Two driven wheels carry a 0.8 kg indoor robot, and each needs a tread that grips wood, tile and carpet without marking them. The finished ABS rim has a groove 101 mm across its floor and 9 mm wide, between flanges of 103.2 mm on the inner side and 105.8 mm on the outer. The axle must run 53.5 mm above the floor, inside a wheel arch of 55 mm radius. Each wheel carries about 3 N and pushes with up to 2.2 N, also when it climbs a 3 mm rug edge, and a hand may twist it; the yearly need is 100,000.

A stretched-on ring could creep or be pulled off by a child, and gluing 100,000 of them is slow. I shoot a TPE that bonds to ABS straight into the finished rim's groove.

The axle height sets the outside at 107 mm, which leaves 3 mm of rubber over the groove's floor and 1.5 mm of air to the arch. The tread stands 0.6 mm above the taller flange, so the hard rim stays off the floor.

For rug edges, 120 grooves run across the tread, each 1.1 mm wide and 0.5 mm deep. They end just above that flange. At a pitch of 2.8 mm they leave lands of 1.7 mm, wide enough not to fold over under 2.2 N.

CAD program (build123d, mm):

```python
"""Tyre."""

from build123d import *

WHEEL_D = 107
TREAD_W = 9
TYRE_T = 3
GROOVES, GROOVE_W, GROOVE_DEPTH = 120, 1.1, 0.5
RING_R = 52.9
TYRE_SEAT = WHEEL_D / 2 - TYRE_T


def turned(*outline):
    """A solid of revolution about Z from its half section (r, z)."""
    with BuildPart() as body:
        with BuildSketch(Plane.XZ):
            Polygon(*outline, align=None)
        revolve(axis=Axis.Z)
    return body.part


side = TREAD_W / 2
with BuildPart() as tyre:
    with BuildSketch():
        Circle(WHEEL_D / 2)
        with PolarLocations(WHEEL_D / 2, GROOVES, start_angle=180 / GROOVES):
            Rectangle(2 * GROOVE_DEPTH, GROOVE_W, mode=Mode.SUBTRACT)
    extrude(amount=side + 0.1, both=True)
    add(turned((0, -side - 0.1), (TYRE_SEAT + 1.1, -side - 0.1), (TYRE_SEAT, -side), (TYRE_SEAT, side), (RING_R, side + 0.1), (0, side + 0.1)), mode=Mode.SUBTRACT)

result = tyre.part
```
